- Holds the two waist bearings of a tabletop robot in the top of its pedestal.
- Datum: top face of the pedestal's cover, on the turning axis.
- Cover: 2 mm sheet with a 42.4 mm hole and four countersunk M3 holes on a 50 mm circle. A turntable passes 1 mm above it, so nothing may stand proud.
- Bearings: two of 25 x 37 x 7 mm on one spindle. The upper one's top face is level with the datum, the lower one's bottom face 18 mm below it.
- Underneath, four 8 mm posts on the same 50 mm circle carry the yaw servo by M3 screws that enter up to 9 mm.
- Load: 14 N of weight, 0.5 N m of overturning, 2 N m of servo torque in a stall.
- Quantity: one a year.

Both bearings must line up, so I turn one piece from 6061 bar with a seat at each end. The bearings' middles are 11 mm apart; 0.5 N m loads each with 45 N, which is little for this size.

The seats are 36.99 mm, a light press, and 7 mm deep. A 4 mm lip stands between them. Its 34 mm bore gives the outer rings a 1.5 mm shoulder.

A spigot of 42 mm, 2 mm high, centres the housing in the cover and ends level with its top. It leaves 2.5 mm of wall round the upper bearing. The rim is 58 mm across, so that the 8 mm posts have nearly their full seat inside its 0.5 mm chamfer.

Four M3 threads run right through the 16 mm rim. The cover's screws use the top 6 mm and the posts' screws the bottom 9 mm, and they don't meet.

The part in FreeCAD (millimetres):

```python
"""Yaw housing. z = 0 on its lower face, 18 mm below the datum; +z is up."""

import math
import FreeCAD as App
import Part
from FreeCAD import Vector

PRESS = 0.01
B6805 = (25, 37, 7, 28.8)
HOUSING_D, HOUSING_L, HOUSING_SPIGOT, HOUSING_LIP, HOUSING_CIRCLE, HOUSING_EDGE = 58, 16, 42, 34, 50, 0.5
PANEL = 2


def turned(x, y, angle):
    a = math.radians(angle)
    return x * math.cos(a) - y * math.sin(a), x * math.sin(a) + y * math.cos(a)


def ring(circle, count=4, start=0, about=(0, 0)):
    """Evenly spaced points on a pitch circle."""
    return [(about[0] + x, about[1] + y) for x, y in (turned(circle / 2, 0, start + 360 * k / count) for k in range(count))]


SPINDLE_SEAT = HOUSING_L + PANEL
HOUSING_SCREWS = ring(HOUSING_CIRCLE, start=45)

r, spigot, seat, lip, e = HOUSING_D / 2, HOUSING_SPIGOT / 2, (B6805[1] - PRESS) / 2, HOUSING_LIP / 2, HOUSING_EDGE
top, deep = SPINDLE_SEAT, B6805[2]
points = [(seat + e, 0), (r - e, 0), (r, e), (r, HOUSING_L), (spigot, HOUSING_L), (spigot, top - e), (spigot - e, top), (seat + e, top), (seat, top - e),
          (seat, top - deep), (lip, top - deep), (lip, deep), (seat, deep), (seat, e)]
profile = Part.Face(Part.makePolygon([Vector(x, 0, z) for x, z in points + points[:1]]))
housing = profile.revolve(Vector(0, 0, 0), Vector(0, 0, 1), 360)
housing = housing.cut([Part.makeCylinder(3 / 2, top + 2, Vector(x, y, -1)) for x, y in HOUSING_SCREWS])

result = housing
Part.show(result)
```
